- Job: gives the front of a bench robot's plastic console a clean, even face round its sockets.
- Datum: middle of the console's width, 1.9 mm below the lower edge of its front; x right, y up.
- Flat area: 226.4 mm wide, from y = 4.4 to 78.5. Rounded edges lie beside and below; the face bends back above.
- Two screw wells open in it, 7.6 mm wide, at (-96, 33) and (96, 33). They must be covered.
- Memory port bezel: 19 x 13 mm at (9.5, 48.5). Network port bezel: 22 x 20 mm at (33, 49.5). Each stands in a console hole 0.6 mm larger.
- D-shaped plug openings, 11.4 mm high with sides leaning 10° and corners of 2.5 mm: 29.7 mm wide on top at (86, 54.5), 21.3 mm at (77.5, 12.5).
- Jack screws, 4.8 mm hexagons, 33.3 and 25 mm apart about those centres. They must clamp the console wall itself.
- Wiped by hand, indoors; no other load.
- 300 a year.

The face needs a skin, not strength, so this is 0.5 mm black self-adhesive PET film. Laser cutting needs no die at 300 a year.

It covers 226 x 74 mm, from y = 4.5 up to the bend. That fills the flat area and stops short of the rounded edges, where a stiff film would lift. It has no holes over the two screw wells and bridges them: a fingertip's 10 N on one bends it by less than 0.1 mm.

The port holes are 0.4 mm larger than the bezels. The console's own holes are 0.6 mm larger, so the film hides their edges.

The D openings match those in the console, so the plug shells pass. Round each jack screw the film has a 7 mm hole. The hexagon is 5.5 mm over its corners, so it passes through and bears on the wall; film under it would creep and let it loosen. These holes run into the D openings, which makes one cut-out per socket.

The narrowest strip, 2.3 mm, lies below the lower socket.

The model, in CadQuery:

```python
"""Face overlay."""

import math
import cadquery as cq

DSUB = {9: (25, 16.9), 15: (33.3, 25.3)}  # IEC 60807-3: jack screws apart, shell width
DSUB_H = 8.4
DSUB_PLAY = 1.5
CONSOLE_CREASE = 78.5
OVERLAY_W = 226
OVERLAY_T = 0.5
OVERLAY_LOW = 4.5
USB_AT, USB_BEZEL, LAN_AT, LAN_BEZEL = (9.5, 48.5), (19, 13), (33, 49.5), (22, 20)
PENDANT_AT, SERIAL_AT = (86, 54.5), (77.5, 12.5)


def dsub_cutout(pins, at, depth, jack=3.2):
    """For a socket behind the panel: the plug's shell passes too."""
    w, h = DSUB[pins][1] / 2 + DSUB_PLAY + 0.7, DSUB_H / 2 + DSUB_PLAY
    lean = 2 * h * math.tan(math.radians(10))
    shell = (
        cq.Workplane("XY", origin=(*at, 0))
        .polyline([(-w + lean, -h), (w - lean, -h), (w, h), (-w, h)])
        .close()
        .extrude(depth)
        .edges("|Z")
        .fillet(2.5)
    )
    jacks = (
        cq.Workplane("XY", origin=(*at, 0))
        .pushPoints([(-DSUB[pins][0] / 2, 0), (DSUB[pins][0] / 2, 0)])
        .circle(jack / 2)
        .extrude(depth)
    )
    return shell.union(jacks)


overlay = cq.Workplane("XY", origin=(0, OVERLAY_LOW, 0)).box(
    OVERLAY_W, CONSOLE_CREASE - OVERLAY_LOW, OVERLAY_T, centered=(True, False, False)
)
for at, (w, h) in ((USB_AT, USB_BEZEL), (LAN_AT, LAN_BEZEL)):
    bezel = (
        cq.Workplane("XY", origin=(*at, 0))
        .rect(w + 0.4, h + 0.4)
        .extrude(OVERLAY_T)
        .edges("|Z")
        .fillet(1)
    )
    overlay = overlay.cut(bezel)
for pins, at in ((15, PENDANT_AT), (9, SERIAL_AT)):
    overlay = overlay.cut(dsub_cutout(pins, at, OVERLAY_T, 7))  # the jack screws bear on the wall

result = overlay
```
